- Hinged shell under a cassette plate; it covers the mechanism of a turning stage. Datum: its face against the plate, z = 0, z downward in service.
- Plate: x -111 to 121, y ±122, corners R3, one (121, -122) R45. Screws M4 at (-94, ±72) and (71, ±72), the rear pair going on into a hinge rib; two 3 mm dowels at (6, ±10).
- Hinge rib inside, also held by M3 at (71, ±56).
- Levelling stud M5 with lock nut at (-94, 0), adjusted from the plate's side.
- Covered: a pan whose flat sheet ends at z 23, and hinge parts out to y 117.7. Screw heads of the drive come up to z 8.2. The pan's side flanges, at y ±102.5 to ±105, come up to z 6 and land on the shell's floor when it is open 35°.
- A sensing lever, 1.5 mm thick, moves through at y 26, x -12 to 52.
- Load: 100 N from a hand. Friction holds the tray open, so it must be light.
- Wiped clean; 150 a year.

Light, stiff and closed on all sides means a pocketed shell. At 150 a year it is milled from 6061 plate; a casting would need tooling and still have its faces cut.

Floor and wall are 3 mm. The wall is 24 mm high and so ends 1 mm past the pan's sheet; inside it stands at y ±119 and clears the hinge parts by 1.3 mm. The floor radius comes nearer: it clears the hinge's 14 mm nut, centred at z 11.5, by 0.8 mm. The floor itself comes nearest: it clears the 16 mm washers and springs on the same axis by 0.5 mm.

No part is fastened to the wall, so it has no holes. Even a 3.4 mm hole would leave the shell open there and let the wiping liquid in beside the hinge.

Three millimetres hold too little thread for stud and front screws. Along the front wall a ledge, 180 mm long and 9 mm thick, takes the M5 and both M4. The rear M4 and the M3 pass through to the rib.

One dowel has a round hole. The other has a slot 0.5 mm longer than wide, so small errors in their distance don't jam them. A 4 mm slot passes the lever. Pocket corners of R9.5 and a floor radius of 3 mm suit a stout cutter. The face toward the cassette plate and the floor holes are cut while the stock is still solid.

CAD program (build123d, mm):

```python
"""Tray. It is built with z = 0 at its face against the plate; the constants ending in _Z count from 14 mm before that face, so SEAM_Z is taken off them."""

from build123d import *

FRONT_X, BACK_X, HALF_WIDTH = -111, 121, 122  # the cassette opens toward FRONT_X
CORNER_R, SWING_R = 3, 45  # the corner farthest from the swivel axis is cut back
SEAM_Z = 14
RIM_Z = 38
EDGE_BREAK = 0.3
BAR_X = 6
PLATE_SCREW_Y, PLATE_DOWEL_Y = 72, 10
WALL, FLOOR_Z, POCKET_R, FLOOR_R = 3, 17, 9.5, 3
LEDGE_X, LEDGE_L, LEDGE_Z = -86, 180, 23  # along the front wall
DRIFT_HOLE_AT = (46, -26)
REST_X = -94
RIB_X = 54
RIB_W = 34
RIB_SCREW_Y = 56
LEVER_Y = 26
LEVER_SLOT_W = 4
LEVER_SLOT_X = (-12, 52)
SMALL_M = 3  # rib screws
PLATE_M = 4
REST_M = 5
CLEAR = {3: 3.4, 4: 4.5, 5: 5.5}
SINK_D = 6.72
DOWEL_D = 3
DOWEL_PLAY = 0.03
DOWEL_FLOAT = 0.5
SIDES = (-1, 1)
FLIP = Rot(180, 0, 0)
FLAG_OPENING = [(x - side * LEVER_SLOT_W / 2, LEVER_Y) for x, side in zip(LEVER_SLOT_X, SIDES)]
PLATE_SCREWS = [(x, side * PLATE_SCREW_Y) for x in (REST_X, RIB_X + RIB_W / 2) for side in SIDES]
RIB_SCREWS = [(RIB_X + RIB_W / 2, side * RIB_SCREW_Y) for side in SIDES]
PLATE_DOWELS = [(BAR_X, side * PLATE_DOWEL_Y) for side in SIDES]


def long_hole(ends, width):
    with BuildSketch() as slot:
        SlotCenterPoint((Vector(ends[0]) + Vector(ends[1])) / 2, ends[1], width)
    return slot.sketch


def platform_outline(inset, corner_r):
    with BuildSketch() as outline:
        with Locations(((FRONT_X + BACK_X) / 2, 0)):
            Rectangle(BACK_X - FRONT_X - 2 * inset, 2 * (HALF_WIDTH - inset))
        corners = outline.vertices().sort_by_distance((BACK_X, -HALF_WIDTH, 0))
        fillet(corners[1:], corner_r)
        fillet(outline.vertices().sort_by_distance((BACK_X, -HALF_WIDTH, 0))[0], SWING_R - inset)
    return outline.sketch


def tray_pocket(outline, z):
    with BuildPart() as pocket:
        extrude(Pos(Z=z - SEAM_Z) * outline, amount=RIM_Z - z)
        fillet(pocket.edges().group_by(Axis.Z)[0], FLOOR_R)
    return pocket.part


height = RIM_Z - SEAM_Z
with BuildSketch() as floor:  # leaves a ledge for the rest stud and the front screws
    add(platform_outline(WALL, POCKET_R))
    with Locations((FRONT_X, 0)):
        RectangleRounded(2 * (LEDGE_X - FRONT_X), LEDGE_L, CORNER_R, mode=Mode.SUBTRACT)
    fillet(floor.vertices().group_by(Axis.X)[0].sort_by(Axis.Y)[1:3], POCKET_R)
with BuildPart() as tray:
    extrude(platform_outline(0, CORNER_R), amount=height)
    chamfer(tray.edges().filter_by(Plane.XY), EDGE_BREAK)
    add(tray_pocket(platform_outline(WALL, POCKET_R), LEDGE_Z), mode=Mode.SUBTRACT)
    add(tray_pocket(floor.sketch, FLOOR_Z), mode=Mode.SUBTRACT)
    chamfer(tray.faces().sort_by(Axis.Z)[-1].inner_wires()[0].edges(), EDGE_BREAK)
    with BuildSketch():
        add(long_hole(FLAG_OPENING, LEVER_SLOT_W))
        with Locations(PLATE_DOWELS[1]):
            SlotCenterToCenter(DOWEL_FLOAT, DOWEL_D + DOWEL_PLAY, rotation=90)
    extrude(amount=height, mode=Mode.SUBTRACT)
    with Locations((REST_X, 0)):
        Hole(REST_M / 2)
    with Locations(*PLATE_SCREWS[:2]):
        Hole(PLATE_M / 2)
    with Locations(*PLATE_SCREWS[2:], DRIFT_HOLE_AT):  # a drift in the last pushes off the cassette plate with its dowels
        Hole(CLEAR[PLATE_M] / 2)
    with Locations(PLATE_DOWELS[0]):
        Hole((DOWEL_D + DOWEL_PLAY) / 2)
    with Locations(*[Pos(x, y) * FLIP for x, y in RIB_SCREWS]):
        CounterSinkHole(CLEAR[SMALL_M] / 2, SINK_D / 2, counter_sink_angle=90)

result = tray.part
```
